Torque for a robot's tool flange travels along the forearm on this shaft: 7.4 N·m at peak and 2,740 rpm. Measure forward from the mouth of the motor's coupling, whose internal spline (25 teeth, module 0.5) runs 19 mm back and must slide axially. A tube with an 18 mm bore surrounds the shaft until 767 mm. Two 6902 bearings, 15 mm bore and 7 mm wide, start at 770 and 941 mm; the first is slid on from the rear, and the second locates the shaft. A keyed bevel gear fills 855 to 881 mm, with a 0.5 mm shim behind it. A cap closes the room at 952 mm. Production is 200 a year.

Both bearings and the gear want 15 mm, so I start from ground 42CrMo4 bar of that size and leave their seats as bought. The first bearing must travel most of the shaft, so I relieve it to 14.5 mm up to 767 mm; it grips only at its seat.

The rear end is turned to 13.5 mm and hobbed with an 18 mm spline, 17 of it inside the coupling. The hob runs out into an 11 mm neck, where 7.4 N·m gives 28 MPa. Three ring grooves place the gear's shim and both sides of the front bearing, and a 5 mm keyseat drives the gear.

Whirling is the real limit. Over the 780 mm span, simply supported ends would give about 2,900 rpm, too close. The second bearing 171 mm further on nearly builds in the front end, which points toward 4,500. A run-up must confirm it.

CAD program (FreeCAD, mm):

```python
"""A6 shaft, along +z from its rear end, which lies 17 mm inside the coupling: add 17 to the brief's places.
The rear, front and key of a Shaft count from a point 222 mm ahead of the coupling's mouth."""

import math
import FreeCAD as App
import Part
from FreeCAD import Vector

FOREARM_LENGTH = 820
BEARINGS = {"6902": (15, 28, 7)}
A5_CROSS, A6_CROSS = -243, -139
THROAT = -76
THROAT_BORE = 25
THROAT_CAP_SUNK = 14
SHIM_T = 0.5  # nominal; each mitre gear's shim is chosen for backlash and tooth contact
BEVEL_FRONT = 22
SHAFT_BEVEL_END = 48
KEY_W, KEY_LENGTH = 5, 14
KEY_SUNK = 3
END_FLOAT, SPLINE_PLAY, SPLINE_NECK = 3, 0.04, 12
SPLINE_MODULE, SPLINE_TEETH = 0.5, 25
A5_TUBE_FRONT = FOREARM_LENGTH + A5_CROSS - BEVEL_FRONT - BEARINGS["6902"][2] - END_FLOAT
A6_STOCK, A6_REAR, A6_FRONT = 15, -239, FOREARM_LENGTH + THROAT - THROAT_CAP_SUNK - 1
A6_REAR_SEAT, A6_KEY = 30, 644
A6_RELIEF_D, CIRCLIP, CIRCLIP_GROOVE = 14.5, (14.3, 19, 1), 1.1  # DIN 471 for a 15 shaft


def polar(radius, angle):
    return Vector(radius * math.cos(math.radians(angle)), radius * math.sin(math.radians(angle)), 0)


def outline(points):
    """A face through the points."""
    return Part.Face(Part.makePolygon(points + points[:1]))


def turned(points):
    """Revolves (radius, z) points about the z axis."""
    # The seam lies on -x, between two teeth and opposite the keyseat
    profile = outline([Vector(-r, 0, z) for r, z in points])
    return profile.revolve(Vector(0, 0, 0), Vector(0, 0, 1), 360)


def spline_diameter(modules):
    return (SPLINE_TEETH + modules) * SPLINE_MODULE


def spline_points():
    """Round a splined shaft, with a tooth of the shaft on +x."""
    pressure, flank = math.radians(20), []
    for modules in (-2.5, -1, 0, 1, 2.5):
        roll = math.acos(min(spline_diameter(0) * math.cos(pressure) / spline_diameter(modules), 1))
        half = (math.pi * SPLINE_MODULE / 2 - SPLINE_PLAY) / spline_diameter(0) + math.tan(pressure) - pressure - math.tan(roll) + roll
        flank.append((spline_diameter(modules) / 2, math.degrees(half)))
    return [polar(r, 360 * k / SPLINE_TEETH + side * half)
            for k in range(SPLINE_TEETH) for side in (-1, 1) for r, half in flank[::-side]]


def keyseat(diameter, z, sunk=KEY_SUNK):
    """The cutter for a round-ended keyseat in the +x side, along the shaft."""
    x, w, h = diameter / 2 - sunk, KEY_W / 2, (KEY_LENGTH - KEY_W) / 2
    a, b = Vector(x, -w, z - h), Vector(x, w, z - h)
    c, d = Vector(x, w, z + h), Vector(x, -w, z + h)
    wire = Part.Wire([
        Part.Arc(a, Vector(x, 0, z - h - w), b).toShape(),
        Part.LineSegment(b, c).toShape(),
        Part.Arc(c, Vector(x, 0, z + h + w), d).toShape(),
        Part.LineSegment(d, a).toShape(),
    ])
    return Part.Face(wire).extrude(Vector(sunk + 1, 0, 0))


A6_RELIEF_END = A5_TUBE_FRONT - A6_REAR
A6_GEAR_BACK = FOREARM_LENGTH + A6_CROSS - SHAFT_BEVEL_END - SHIM_T - A6_REAR
A6_BEARING_BACK = FOREARM_LENGTH + THROAT - THROAT_BORE - A6_REAR
A6_RINGS = (A6_GEAR_BACK - CIRCLIP[2], A6_BEARING_BACK - CIRCLIP[2], A6_BEARING_BACK + BEARINGS["6902"][2])
A6_GROOVES = (A6_RINGS[0], A6_RINGS[1], A6_RINGS[2] + CIRCLIP[2] - CIRCLIP_GROOVE)

length = A6_FRONT - A6_REAR
outside = A6_STOCK / 2
r = spline_diameter(2) / 2 - 0.01
neck = A6_REAR_SEAT - SPLINE_NECK  # into which the hob runs out
neck_r = spline_diameter(-3) / 2

profile = [(0, 0), (r - 1, 0), (r, 1), (r, neck), (neck_r, neck), (neck_r, A6_REAR_SEAT),
           (A6_RELIEF_D / 2, A6_REAR_SEAT), (A6_RELIEF_D / 2, A6_RELIEF_END), (outside, A6_RELIEF_END)]
for z in A6_GROOVES:
    profile += [(outside, z), (CIRCLIP[0] / 2, z), (CIRCLIP[0] / 2, z + CIRCLIP_GROOVE), (outside, z + CIRCLIP_GROOVE)]
profile += [(outside, length - 1), (outside - 1, length), (0, length)]

shaft = turned(profile)
shaft = shaft.cut(keyseat(A6_STOCK, A6_KEY - A6_REAR))

teeth = outline(spline_points()).extrude(Vector(0, 0, neck))
shaft = shaft.cut(Part.makeCylinder(A6_STOCK, neck).cut(teeth))

result = shaft
Part.show(result)
```
